This upright shaft carries the turning radar of a toy rover: 13 rpm, under 5 mN m, greased, indoors, 50,000 a year.

Heights are from the hull's floor, on which it stands:

- A post guides its foot up to 15.2 mm. The bore is 2.75 mm at the floor and opens upward to 3.0 mm.
- A worm's axis passes at 19.0 mm. The worm wheel is pressed on from below; its 2.5 mm face is centred on that height, its hub runs up to 24.7 mm, and its bore is 2.92 mm.
- The roof's bearing has a 3.15 mm bore from 62.2 to 70.7 mm. A 45 degree funnel opens below it, and the roof is lowered over the shaft.
- The radar's mast is pressed on from above. Its foot sits at 71.1 mm, and its bore is 2.56 mm and 11 mm deep.

The wheel must not climb out of mesh: 0.4 mm of lift at most.

Two pieces are pressed on from opposite ends, so the shaft is thickest in the middle and steps down both ways. That shape suits cold heading: 4 mm C10C wire with both ends reduced in the dies, no chips, then zinc plating.

From the floor up it is 2.6 mm across to 17.7 mm, which turns freely in the post. A 3 mm seat follows, knurled to grip the worm wheel, and the wheel stops against the 4 mm waist at 24.7 mm. That sets its height on the worm without a gauge.

The waist ends at 61.4 mm. Its upper edge meets the roof's funnel after 0.4 mm of lift, so no separate ring is needed to keep the wheel in mesh. Above it a 3 mm journal runs in the bearing. The last 11 mm are 2.6 mm across and knurled for the mast, slim enough to pass the bearing as the roof comes down. Both ends are chamfered.

CAD program (CadQuery, mm):

```python
"""Radar shaft. z = 0 is the ground under the rover; the hull's floor, on which the shaft stands, is at z = 11.8 (FLOOR_Z)."""

import math
import cadquery as cq

WALL = 1.8
LEAD_IN = 0.3
DRIVE_X = -123
END_Z = 24.5
KNURL_D = 2.6
HULL_Z = 10
FLOOR_Z = HULL_Z + WALL
PLINTH_Z = 82.5
RADAR_X = -94
MAST_BORE_H = 11
RADAR_D = 3
RADAR_BORE = 3.15
RADAR_WAIST_D = 4
RADAR_PLAY = 0.4
RADAR_BEARING_H = 10
FUNNEL_H = 1.5
MODULE = 0.5
MESH_PLAY = 0.1
LAST_PINION_Z = 12
OUTPUT_Z = 45
WORM_MODULE = 1
WORM_PITCH_D = 8
WORM_WHEEL_Z = 24
WORM_WHEEL_FACE = 2.5
WORM_WHEEL_HUB = 7
SLOW_CENTRES = MODULE * (LAST_PINION_Z + OUTPUT_Z) / 2 + MESH_PLAY
LAY_X = RADAR_X - (WORM_PITCH_D + WORM_MODULE * WORM_WHEEL_Z) / 2 - MESH_PLAY
LAY_ANGLE = math.degrees(math.acos((LAY_X - DRIVE_X) / SLOW_CENTRES))
LAY_Z = END_Z + SLOW_CENTRES * math.sin(math.radians(LAY_ANGLE))


def turned(*corners):
    """A profile of corners (radius, z), revolved about z."""
    return cq.Workplane("XZ").polyline(corners).close().revolve(360, (0, 0, 0), (0, 1, 0))


def pin_profile(*steps, lead=LEAD_IN):
    """Half section of a pin of steps (diameter, from, to), with a lead-in at each end."""
    corners = [c for d, z0, z1 in steps for c in ((d / 2, z0), (d / 2, z1))]
    (r0, z0), (r1, z1) = corners[0], corners[-1]
    return [(0, z0), (r0 - lead, z0), (r0, z0 + lead), *corners[1:-1], (r1, z1 - lead), (r1 - lead, z1), (0, z1)]


def radar_shaft_profile():
    """It stands on the hull's floor. The worm wheel is pressed up to the waist, whose top end keeps it under the body's bearing."""
    wheel, mast = LAY_Z - WORM_WHEEL_FACE / 2, PLINTH_Z + RADAR_PLAY
    waist = PLINTH_Z - RADAR_BEARING_H + FUNNEL_H - (RADAR_WAIST_D - RADAR_BORE) / 2 - RADAR_PLAY
    return pin_profile(
        (KNURL_D, FLOOR_Z, wheel),
        (RADAR_D, wheel, wheel + WORM_WHEEL_HUB),
        (RADAR_WAIST_D, wheel + WORM_WHEEL_HUB, waist),
        (RADAR_D, waist, mast),
        (KNURL_D, mast, mast + MAST_BORE_H),
    )


result = turned(*radar_shaft_profile())
```
